The door of a welding positioner's control cabinet carries the operator's switches and the cooling air's way in and out. Positions are from its middle, seen from outside.

- Cabinet: 600 mm wide, 504 mm high over its top and floor. A foam gasket, 574 × 496 mm outside and 14 mm wide, lies on its front frame.
- Two weld-on hinges, 12 mm barrels, with their axis 303 mm to the right.
- Latch: 22 mm barrel with a 45 mm tongue, which must lap 10 mm behind a frame edge 268 mm to the left.
- Isolator, emergency stop, reset button and lamp, each for a 22 mm hole. The isolator's wiring runs near the hinges.
- Filter fan and outlet grille, each 148 mm square for a 124 mm cut-out. Inverters stand inside, from the left to the middle; air should enter below them and leave above.
- One M6 earth stud.
- IP54, dusty hall, water running off the top kept out.
- 20 a year.

Water and dust come from above, so the top and bottom edges are folded into 18 mm lips that reach over the cabinet with about 3 mm of play. They also stiffen the sheet across its width. The side edges stay flat, because the hinge barrels are welded against one of them: at 594 mm wide the door ends 297 mm from the middle, exactly where a 12 mm barrel on 303 mm begins.

It is 2 mm DC01, laser-cut with all its openings and folded twice.

The latch hole lies 233 mm to the left at mid-height, which gives the 45 mm tongue its 10 mm of lap. The two 124 mm air openings are 170 mm to the left, 150 mm below and above the middle. Their grilles stay inside the gasket and leave the latch free between them.

Stop, reset and lamp share a row 170 mm up. The isolator sits 170 mm to the right, near the hinges, so its heavy wires flex least. All device holes are 22.3 mm, and the earth stud has a 6.6 mm hole low at the hinge side.

The model, in CadQuery:

```python
"""Cabinet door.

The origin is the middle of its outer face. Seen from outside, x points up and y to the right; z points into the cabinet.
"""

import cadquery as cq

BEND_RATIO = 1.5  # inside radius of a bend, in thicknesses
CLEAR = {3: 3.4, 4: 4.5, 5: 5.5, 6: 6.6, 8: 9, 10: 11, 12: 13.5, 16: 17.5, 20: 22}
SHEET_T = 2
CABINET_W = 600
CABINET_H = 500
CABINET_RETURN = 32
DOOR_LIP = 18
DOOR_W = 594
TONGUE_L = 45
TONGUE_LAP = 10
DEVICE_HOLE = 22.3
ISOLATOR, DOOR_STOP, RESET, LAMP = (170, -60), (60, 170), (-20, 170), (140, 170)
DOOR_EARTH = (206, -205)
VENTS = [(-170, -150), (-170, 150)]
VENT_W = 124
DOOR_V = CABINET_H / 2 + 3 * SHEET_T
DOOR_LOCK = (CABINET_RETURN - CABINET_W / 2 + TONGUE_L - TONGUE_LAP, 0)

outer = DOOR_V + SHEET_T / 2
inner = DOOR_V - SHEET_T / 2

door = (
    cq.Workplane("XZ")
    .polyline([
        (-outer, DOOR_LIP), (-outer, 0), (outer, 0), (outer, DOOR_LIP),
        (inner, DOOR_LIP), (inner, SHEET_T), (-inner, SHEET_T), (-inner, DOOR_LIP),
    ])
    .close()
    .extrude(DOOR_W / 2, both=True)
)
door = door.edges("|Y").edges(">>Z[1]").fillet(BEND_RATIO * SHEET_T)
door = door.edges("|Y and <Z").fillet((BEND_RATIO + 1) * SHEET_T)

door = (
    door.copyWorkplane(cq.Workplane("XY"))
    .pushPoints([(v, u) for u, v in (ISOLATOR, DOOR_STOP, RESET, LAMP, DOOR_LOCK)])
    .circle(DEVICE_HOLE / 2)
    .cutBlind(SHEET_T)
    .pushPoints([DOOR_EARTH[::-1]])
    .circle(CLEAR[6] / 2)
    .cutBlind(SHEET_T)
    .pushPoints([(v, u) for u, v in VENTS])
    .rect(VENT_W, VENT_W)
    .cutBlind(SHEET_T)
)

result = door
```
